- This plate carries a camera gimbal on rubber cushions above a drone's body, to keep propeller vibration out of the picture.
- Datum: the centreline at the front cushions; distances run aft.
- Cushions: front pair 126 mm apart at 0, rear pair 112 mm apart at 118. Their necks are 10 mm in diameter and 3 mm long. Stiffness at each of the four places: 60 N/mm.
- Gimbal deck: four posts with M3 threads, 54 mm apart at 28 and 48 mm apart at 84. They stand on top and are screwed from below.
- Only 3 mm of air separates it from the body plate, two of whose M3 countersunk screws, 60 mm apart at 12, must stay within a driver's reach.
- Gimbal and camera weigh about 4 kg, centred at 50. Touchdown gives 6 g: about 70 N on each front cushion.
- 40 a year; no carbon fibre work.

Four cushions stand wide apart and the deck's posts close together, so the plate becomes an X: a narrow middle with an arm to each cushion. The cushion necks fix the thickness at 3 mm.

The front arms are worst loaded: 70 N, 46 mm out from the post, is 3.2 N m. Counting only 20 mm of net width, that is 3,200 / 30 = 107 MPa, well under the yield of 7075. It isn't stiff beside the cushions, though: on the same 20 mm an arm bends 70 × 46³ / (3 × 71,000 × 45) = 0.7 mm, where the cushions give 70 / 60 = 1.2 mm. So the plate does over a third of the moving, and the gimbal rocks about a fifth slower than on the cushions alone. Whether that stays clear of the flight controller's attitude loop must be tried in flight.

The post screws are countersunk from below, since a head would use up the 3 mm of air. Two 7.2 mm holes let a driver through to the body's screws. The middle between the posts is a window, to save weight.

Drilling, countersinking and routing from sheet does all of it.

The model, in build123d:

```python
"""Floating plate, its underside at z = 0. y runs aft; the front cushions are at y = -144."""

from collections import namedtuple
from build123d import *

Bore = namedtuple("Bore", "at along d depth kind sink blind", defaults=("plain", 0, False))
UP = (0, 0, 1)
DOWN = (0, 0, -1)
BOTH, STANDING = (1, -1), (Align.CENTER, Align.CENTER, Align.MIN)
PITCH = {2: 0.4, 2.5: 0.45, 3: 0.5, 4: 0.7, 5: 0.8, 6: 1}
CLEAR = {2: 2.2, 2.5: 2.7, 3: 3.2, 4: 4.3}
SINK = {d: 2.24 * d for d in CLEAR}  # ISO 10642 heads


def pairs(*points):
    return [(side * x, y) for x, y in points for side in BOTH]


PLATE = 3
NOSE_POST, SIDE_POST_X, SIDE_POST_Y, TAIL_POST = (16, -163), 45.5, (-4, 24), (28, 216)
STANDOFFS = pairs(NOSE_POST, (30, -132), *((SIDE_POST_X, y) for y in SIDE_POST_Y), (46, 136), TAIL_POST)
DAMPERS = pairs((63, -144), (56, -26))
CUSHION_NECK = 10
DECK_POSTS = pairs((27, -116), (24, -60))


def prism(points, z0, z1, corner=0, mode=Mode.ADD, on=Plane.XY):
    with BuildSketch(on.offset(z0)) as face:
        Polygon(*points, align=None)
        if corner:
            fillet(face.vertices(), corner)
    extrude(face.sketch, z1 - z0, dir=on.z_dir, mode=mode)


def rod(at, along, d, length, mode=Mode.ADD):
    with Locations(Plane(at, z_dir=along)):
        Cylinder(d / 2, length, align=STANDING, mode=mode)


def drill(bores):
    kinds = {}
    for hole in bores:
        kinds.setdefault(hole[2:], []).append(Plane(hole.at, z_dir=hole.along))
    for (d, depth, kind, sink, blind), mouths in kinds.items():
        with Locations(*mouths):
            Cylinder(d / 2, depth, align=STANDING, mode=Mode.SUBTRACT)
            if blind and kind != "plain":  # the pilot runs on past a thread or a reamed seat
                under = PITCH[d] if kind == "tap" else 0.2
                Cylinder((d - under) / 2, depth + max(3 * under, 1), align=STANDING, mode=Mode.SUBTRACT)
            if sink:
                Cone(sink / 2, 0, sink / 2, align=STANDING, mode=Mode.SUBTRACT)


def mirrored(half):
    return [*half, *((-x, y) for x, y in reversed(half))]


def sunk(points, size=3, z=PLATE, along=DOWN, thick=PLATE):
    return [Bore((x, y, z), along, CLEAR[size], thick, sink=SINK[size]) for x, y in points]


FLOATING_PLATE_BORES = sunk(DECK_POSTS, z=0, along=UP)

with BuildPart() as plate:
    prism(mirrored([(16, -130), (66, -160), (78, -139), (38, -107), (35, -66), (72, -28), (56, -10), (16, -48)]), 0, PLATE, 10)
    for x, y in DAMPERS:
        rod((x, y, 0), UP, CUSHION_NECK, PLATE, Mode.SUBTRACT)
    prism(mirrored([(16, -118), (27, -103), (25, -73), (14, -59)]), 0, PLATE, 6, Mode.SUBTRACT)
    for x, y in STANDOFFS[2:4]:  # a driver reaches the body plate's screws here
        rod((x, y, 0), UP, 7.2, PLATE, Mode.SUBTRACT)
    drill(FLOATING_PLATE_BORES)

result = plate.part
```
